Set into the deck of a hand-pressed corner rounder, this fixed cutting edge gives paper and card a 10 mm corner as a blade passes 0.03 mm away, with up to 260 N spread along the nose. In mm from the sheet's corner at deck level, y rearward, the sheet's edges lie on y = -|x|; the recess is 1.3 deep, between x ±19.4, with a front edge at y -19.3 that bows to -22.3 in the middle, and its floor ends 0.8 short of the cutting edge. Two 3.1 pegs stand at (±7.6, -16.5) and an M3 countersunk screw with a 5.5 head sits at (0, -14.1), where the floor's 3.8 hole is countersunk to 4.7 to clear the head; part and screw must shift 0.3 each way before clamping, and nothing may rise above the deck. Yearly need: 100,000.

The edge must stay sharp and flat, so I use stainless steel 420, pierced, countersunk and blanked from strip, then hardened and ground. At 1.2 mm thick it lies 0.1 mm below the deck, where it can't catch the sheet.

The outline is a square V with a 10 mm nose, its flanks in line with the sheet's edges. The front border follows the recess 0.3 mm inside it, and 3.7 mm holes over the pegs give the same travel. The 6.3 mm countersink sinks the screw's head and leaves a 0.4 mm land below.

Under the edge the steel is relieved to a 60° wedge, which takes 0.69 mm, just within the overhang. Shifted fully back, the edge overhangs by 1.1 mm; 260 N × 1.1 mm on a section about 14 mm long and 1.2 mm thick gives about 85 MPa, little for hardened steel. The pointed tips are rounded to 0.7 mm for the blanking punch.

The part in OpenSCAD (millimetres):

```openscad
// Die. Origin: on the recess floor, 1.3 below the sheet's corner at deck level; y rearward, z up.

$fn = 192;
eps = 0.01;

CUT_R = 10;
STEEL_T = 1.2;
EDGE_ANGLE = 60;  // ground bevel of both cutting edges
CENTRE_Y = -CUT_R * sqrt(2);
DIE_FRONT = -19;
BOW_X = 11.4;
BOW_Y = -22;
DIE_PLAY = 0.3;  // the setting: the die and its screw shift so far each way until the nut clamps them
TIP_ROUND = 0.7;  // the pointed tips of die and blade are rounded for the blanking punch
PEG_X = 7.6;
PEG_Y = -16.5;
PEG_D = 3.1;
PEG_HOLE = PEG_D + 2 * DIE_PLAY;
SINK_D = 6.3;
SINK_HOLE = 4.7;

// centre and radius of the bow, from its chord and height
BOW_H = DIE_FRONT - BOW_Y;
BOW_R = (BOW_X * BOW_X + BOW_H * BOW_H) / (2 * BOW_H);
BOW_CENTRE_Y = BOW_Y + BOW_R;

// centres of the roundings at the tips and at the ends of the bow
TIP_Y = DIE_FRONT + TIP_ROUND;
TIP_X = -TIP_Y - TIP_ROUND * sqrt(2);
END_Y = DIE_FRONT - TIP_ROUND;
END_X = sqrt(pow(BOW_R + TIP_ROUND, 2) - pow(BOW_CENTRE_Y - END_Y, 2));
END_ANGLE = atan2(BOW_CENTRE_Y - END_Y, END_X);

function arc(centre, r, from, to) =
    let (n = ceil(abs(to - from) * $fn / 360))
    [for (i = [0:n]) let (a = from + (to - from) * i / n)
        centre + r * [cos(a), sin(a)]];

module outline() {
    polygon(concat(
        arc([TIP_X, TIP_Y], TIP_ROUND, -90, 45),
        arc([0, CENTRE_Y], CUT_R + eps, 45, 135),  // the relief cuts the edge to size
        arc([-TIP_X, TIP_Y], TIP_ROUND, 135, 270),
        arc([-END_X, END_Y], TIP_ROUND, 90, END_ANGLE),
        arc([0, BOW_CENTRE_Y], BOW_R, 180 + END_ANGLE, 360 - END_ANGLE),
        arc([END_X, END_Y], TIP_ROUND, 180 - END_ANGLE, 90)
    ));
}

module die() {
    difference() {
        linear_extrude(STEEL_T) outline();

        for (x = [PEG_X, -PEG_X])
            translate([x, PEG_Y, -eps])
                cylinder(h = STEEL_T + 2 * eps, d = PEG_HOLE);

        translate([0, CENTRE_Y, -eps])
            cylinder(h = STEEL_T + 2 * eps, d = SINK_HOLE);
        translate([0, CENTRE_Y, STEEL_T - SINK_D / 2])
            cylinder(h = SINK_D / 2 + eps, r1 = 0, r2 = SINK_D / 2 + eps);
    }
}

// relief under the cutting edge: a square V with a rounded nose, narrowing downward
module relief(reach = 60) {
    slope = tan(90 - EDGE_ANGLE);
    hull()
        for (p = [[0, 0], [-reach, -reach], [reach, -reach]])
            translate([p.x, CENTRE_Y + p.y, -eps])
                cylinder(
                    h = STEEL_T + 2 * eps,
                    r1 = CUT_R - (STEEL_T + eps) * slope,
                    r2 = CUT_R + eps * slope
                );
}

intersection() {
    die();
    relief();
}
```
